A robot's wrist body turns in two bearings, ±120° at up to 300°/s. This part is its lower pivot, and the wrist's cables pass through it.

Datum: the wrist's flat lower boss, distances downward, in mm.

- Boss: a recess 26 in diameter and 3 deep, six M3 threads on a 32 circle from 0°, and a 23 cable way.
- Bearing inner ring: bore 40, outside 44.2, from 4 to 11. A shim of 0.5 to 1.2, bore 40.2, lies under it, and this part must press on the shim.
- Below, a moulded cable hub is fixed by two M3 screws at radius 15, at ±90°. Its spigot is 22.8 in diameter and 2 high.
- Plugs 15 in diameter pass through, one at a time.
- Load: about 800 N radial and 470 N axial, plus some 300 N of bearing preload.
- The bearing, not the recess, must set the centre.
- 300 a year.

All the working faces are round and share one axis, so the trunnion is turned from C45 in line and then drilled.

The journal is 39.99 mm, a push fit in the bearing's 40 mm bore. At its lower end a 44 mm flange, 1.5 mm thick, presses the shim against the inner ring. The axial load and preload, 770 N, shear the flange's root by only 770 / (π × 40 × 1.5) = 4 MPa.

The pilot is 25.8 mm in the 26 mm recess. That 0.2 mm of play lets the part centre itself in the bearing before the screws are tightened.

A 23 mm bore continues the cable way and takes the hub's spigot. Six M3 screws fit between bore and journal. Their 6 mm counterbores leave 1.5 mm of wall inside and 1 mm outside, so the heads can't be larger. Two M3 threads, 7 mm deep, hold the cable hub between them.

The model, in OpenSCAD:

```openscad
// Trunnion, as it stands in the wrist: z points up along the pivot's axis, and the wrist's flat lower boss, the datum, is at z = -45.5.

$fn = 180;
eps = 0.01;

PUSH_FIT = 0.01;
EDGE_BREAK = 0.3;
DRILL_POINT = 0.5 / tan(70);
PITCH = 0.5;      // M3
CLEARANCE = 3.4;  // M3

J5_BEARING_BORE = 40;
J5_BEARING_FLANGE = 1.5;
COIL_FLOOR = -55;
WRIST_SOLE = -45.5;
TRUNNION_PILOT = [26, 2.5];  // diameter, height
TRUNNION_BORE = 23;
TRUNNION_SCREWS = [3, 6, 32];  // size, count, bolt circle
SCREW_HEAD = [6, 4.5];  // counterbore: diameter, depth

J5_LOWER_LEVEL = COIL_FLOOR - J5_BEARING_FLANGE;
WRIST_SHIM = [J5_BEARING_BORE + 0.2, 44, 0.8];  // bore, outside, thickness
TRUNNION_SHOULDER = J5_LOWER_LEVEL - WRIST_SHIM[2];
TRUNNION_PLAY = 0.2;
TRUNNION_END = TRUNNION_SHOULDER - 1.5;
TRUNNION_TOP = WRIST_SOLE + TRUNNION_PILOT[1];
COIL_HUB_RADIUS = 15;

// A stepped round piece, with every outside corner broken.
module turned() {
    flange = WRIST_SHIM[1] / 2;
    seat = (J5_BEARING_BORE - PUSH_FIT) / 2;
    pilot = (TRUNNION_PILOT[0] - TRUNNION_PLAY) / 2;
    bore = TRUNNION_BORE / 2;
    e = EDGE_BREAK;

    rotate_extrude()
        polygon([
            [flange - e, TRUNNION_END],
            [flange, TRUNNION_END + e],
            [flange, TRUNNION_SHOULDER - e],
            [flange - e, TRUNNION_SHOULDER],
            [seat, TRUNNION_SHOULDER],
            [seat, WRIST_SOLE - e],
            [seat - e, WRIST_SOLE],
            [pilot, WRIST_SOLE],
            [pilot, TRUNNION_TOP - e],
            [pilot - e, TRUNNION_TOP],
            [bore + e, TRUNNION_TOP],
            [bore, TRUNNION_TOP - e],
            [bore, TRUNNION_END + e],
            [bore + e, TRUNNION_END]
        ]);
}

// A clearance hole, counterbored for the screw's head.
module cleared(d, depth, head) {
    translate([0, 0, -eps]) {
        cylinder(d = d, h = depth + eps);
        cylinder(d = head[0], h = head[1] + eps);
    }
}

// depth is that of the thread.
module tapped(d, depth, pitch) {
    drill = d - pitch;
    drilled_depth = depth + 2.5 * pitch;

    rotate_extrude()
        polygon([
            [0, -eps],
            [d / 2, -eps],
            [d / 2, depth],
            [drill / 2, depth],
            [drill / 2, drilled_depth],
            [0, drilled_depth + drill * DRILL_POINT]
        ]);
}

difference() {
    turned();

    // flange screws
    for (k = [0 : TRUNNION_SCREWS[1] - 1])
        rotate([0, 0, 360 * k / TRUNNION_SCREWS[1]])
            translate([TRUNNION_SCREWS[2] / 2, 0, TRUNNION_END])
                cleared(CLEARANCE, 14.5, SCREW_HEAD);

    // coil hub screws
    for (angle = [-90, 90])
        rotate([0, 0, angle])
            translate([COIL_HUB_RADIUS, 0, TRUNNION_END])
                tapped(3, 7, PITCH);
}
```
